This panel closes the front of a bench mill's housing; 400 a year. Datum: middle x = 0, floor z = 0, panel face y = 0, rearward positive, in mm.

- Shells: inner faces at x ±138.5, z 23.5 and 190.5, corners R16.5, powder coated. M4 screws enter at y 13: x 0 and ±90 on top, ±70 below.
- Side rails: outer faces at x ±138.5, free between z 81.5 and 90.5. M4 screw at y 14, z 86.
- Two arms, 24 × 30, pass at x ±57, z 94. They swing 7.9 outward and 7.2 inward, and may drift 6 more. Each has a rubber boot on two M3 studs, 70 apart across.
- Hood switch: its side lies at x 107.5; M3 screws at (y, z) 5.9, 167.85 and 28.1, 178.15.
- Hinge cam: radius 11 about y −1, z 195.15, from x 110 to 115.
- Belt: must pass down through the floor within 41 of x 0, y 51.

It is wiped with ethanol.

Shells, rails and switch all meet this panel on faces square to it, so I fold it from one piece of 1.5 mm DC01 steel, laser cut and powder coated. The wall is 276 mm wide, 0.5 mm short of the shell on each side, which leaves room for two coats.

Flanges 26 mm deep lie on the shells, with 5.4 mm holes for clinched M4 nuts, because the screws come from outside. Two ears, 8 mm wide, fit the 9 mm gap between the shells and lie on the rails; slots beside them relieve the bends. A tab folded down from the top flange carries the switch.

The arm openings are 52 × 36 mm. At full swing this leaves 26 − 12 − 7.9 = 6.1 mm at the side, just over the drift. An 8 mm slot lets the 5 mm cam turn, and a round bite in the floor flange lets the belt out.

CAD program (CadQuery, mm):

```python
"""Front panel."""

import math

import cadquery as cq

SIDES = (-1, 1)  # left, right
UP = (0, 0, 1)
DOWN = (0, 0, -1)
BACK = (0, 1, 0)
CLEAR = {3: 3.4, 4: 4.5, 5: 5.5, 6: 6.6, 8: 9}  # screw holes
CLINCH = {3: (4.2, 6.3, 1.5), 4: (5.4, 7.9, 2)}  # hole, body, height
WIDTH = 280
HEIGHT = 170
SHEET, BEND = 1.5, 1.5
FOOT_H = 22
BOTTOM, MIDDLE, TOP = FOOT_H, FOOT_H + HEIGHT / 2, FOOT_H + HEIGHT
FRAME_T = 4
RAIL_Z = 86
EAR_W, EAR_L, RAIL_SCREW_Y = 8, 20, 18  # the front panel's ears lie on the rails, between the shells
FLANGE, FLANGE_HOLE, FLOOR_FLANGE_X, TOP_FLANGE_X = 26, 13, 85, 118
PANEL_PLAY, PANEL_CORNER = 0.5, 15  # room for two powder coats
PANEL_SCREW_X = (-70, 70)
ARM_SLOT = (52, 36)  # 6 clear at each side of the swinging arm, which floats on its dampers
BOOT_STUDS = 70
HATCH_W = 82
KNUCKLE_R = 1.65
KNUCKLE_OUT = KNUCKLE_R + SHEET
HINGE_Z = TOP + KNUCKLE_OUT
KNUCKLE_X = (-115, -88, -31, 26, 83, 110)
HINGE_SCREW_X = (-90, 0, 90)
CAM_R = 11
CAM_T = 5
CAM_PLAY = 1.5
CAM_X = KNUCKLE_X[-1] + CAM_T / 2
SWITCH, SWITCH_Y, SWITCH_Z = (10, 28, 16), 21, 173  # V3 microswitch
SWITCH_HOLES = [(SWITCH_Y + s * 11.1, SWITCH_Z + s * 5.15) for s in SIDES]
TAB_X, TAB_Y, TAB = CAM_X - SWITCH[0] / 2, 10, (29, 19)
AXIS_Z = 94
ARM_X = 57
SHAFT_Y = 55


def rounded_plate(plane, origin, width, height, radius):
    """A sheet with rounded corners, centred on origin, lying behind the plane."""
    outline = cq.Sketch().rect(width, height).vertices().fillet(radius)
    return cq.Workplane(plane, origin=origin).placeSketch(outline).extrude(-SHEET)


def angle(plane, leg, left, right):
    """A bend and its flat leg. The bend starts at the plane's origin on the sheet's outer face, heading along x and turning toward y."""
    out = BEND + SHEET
    c = math.sqrt(0.5)
    return (
        cq.Workplane(plane)
        .workplane(offset=left)
        .moveTo(0, 0)
        .threePointArc((out * c, out - out * c), (out, out))
        .lineTo(out, leg)
        .lineTo(BEND, leg)
        .lineTo(BEND, out)
        .threePointArc((BEND * c, out - BEND * c), (0, SHEET))
        .close()
        .extrude(right - left)
    )


def panel(top_end, top_holes):
    """An end wall with its outer face on y = 0, and flanges toward +y that lie on the shells."""
    half = HEIGHT / 2 - 2 * SHEET - BEND
    wall = rounded_plate("XZ", (0, 0, MIDDLE), WIDTH - 2 * (SHEET + PANEL_PLAY), 2 * half, PANEL_CORNER)
    top = angle(cq.Plane((0, 0, MIDDLE + half), UP, (-1, 0, 0)), FLANGE, -top_end, TOP_FLANGE_X)
    floor = angle(cq.Plane((0, 0, MIDDLE - half), DOWN, (1, 0, 0)), FLANGE, -FLOOR_FLANGE_X, FLOOR_FLANGE_X)
    body = wall.union(top).union(floor)
    for xs, z in ((top_holes, TOP - 1.5 * SHEET), (PANEL_SCREW_X, BOTTOM + 1.5 * SHEET)):
        body = body.cut(
            cq.Workplane("XY", origin=(0, 0, z))
            .pushPoints([(x, FLANGE_HOLE) for x in xs])
            .circle(CLINCH[4][0] / 2)
            .extrude(SHEET, both=True)
        )
    return body


tab_root, ear_root = TAB_X - BEND - SHEET, WIDTH / 2 - BEND - SHEET
part = panel(tab_root, HINGE_SCREW_X)

for s in SIDES:
    part = part.cut(rounded_plate("XZ", (s * ARM_X, 0, AXIS_Z), *ARM_SLOT, 3))
part = part.cut(
    cq.Workplane("XZ")
    .pushPoints([(s * ARM_X + t * BOOT_STUDS / 2, AXIS_Z) for s in SIDES for t in SIDES])
    .circle(3 / 2)
    .extrude(-SHEET)
)
part = part.cut(rounded_plate("XZ", (CAM_X, 0, HINGE_Z), CAM_T + 2 * CAM_PLAY, 2 * (CAM_R + CAM_PLAY), 1))
part = part.cut(
    cq.Workplane("XZ")
    .pushPoints([(s * WIDTH / 2, RAIL_Z) for s in SIDES])
    .rect(2 * (BEND + SHEET), EAR_W)
    .extrude(-SHEET)
)
part = part.cut(
    cq.Workplane("XZ")
    .pushPoints([(s * WIDTH / 2, RAIL_Z + t * (EAR_W + SHEET) / 2) for s in SIDES for t in SIDES])
    .slot2D(2 * (BEND + 2 * SHEET), SHEET)  # bend reliefs
    .extrude(-SHEET)
)

for s in SIDES:
    part = part.union(angle(cq.Plane((s * ear_root, 0, RAIL_Z), (s, 0, 0), (0, 0, s)), EAR_L, -EAR_W / 2, EAR_W / 2))
part = part.cut(
    cq.Workplane("YZ", origin=(0, RAIL_SCREW_Y - FRAME_T, RAIL_Z))
    .circle(CLEAR[4] / 2)
    .extrude(WIDTH / 2, both=True)
)

part = part.union(
    angle(cq.Plane((tab_root, 0, TOP - SHEET), (1, 0, 0), BACK), TOP - SHEET - SWITCH_Z, TAB_Y - FRAME_T, FLANGE)
)  # carries the hood switch
part = part.union(rounded_plate("YZ", (TAB_X, SWITCH_Y - FRAME_T, SWITCH_Z), *TAB, 2))
part = part.cut(
    cq.Workplane("YZ", origin=(TAB_X, 0, 0))
    .pushPoints([(y - FRAME_T, z) for y, z in SWITCH_HOLES])
    .circle(CLEAR[3] / 2)
    .extrude(-SHEET)
)
part = part.cut(
    cq.Workplane("XY", origin=(0, SHAFT_Y - FRAME_T, BOTTOM)).circle(HATCH_W / 2).extrude(2 * SHEET)
)  # lets the belt off its pulley

result = part
```
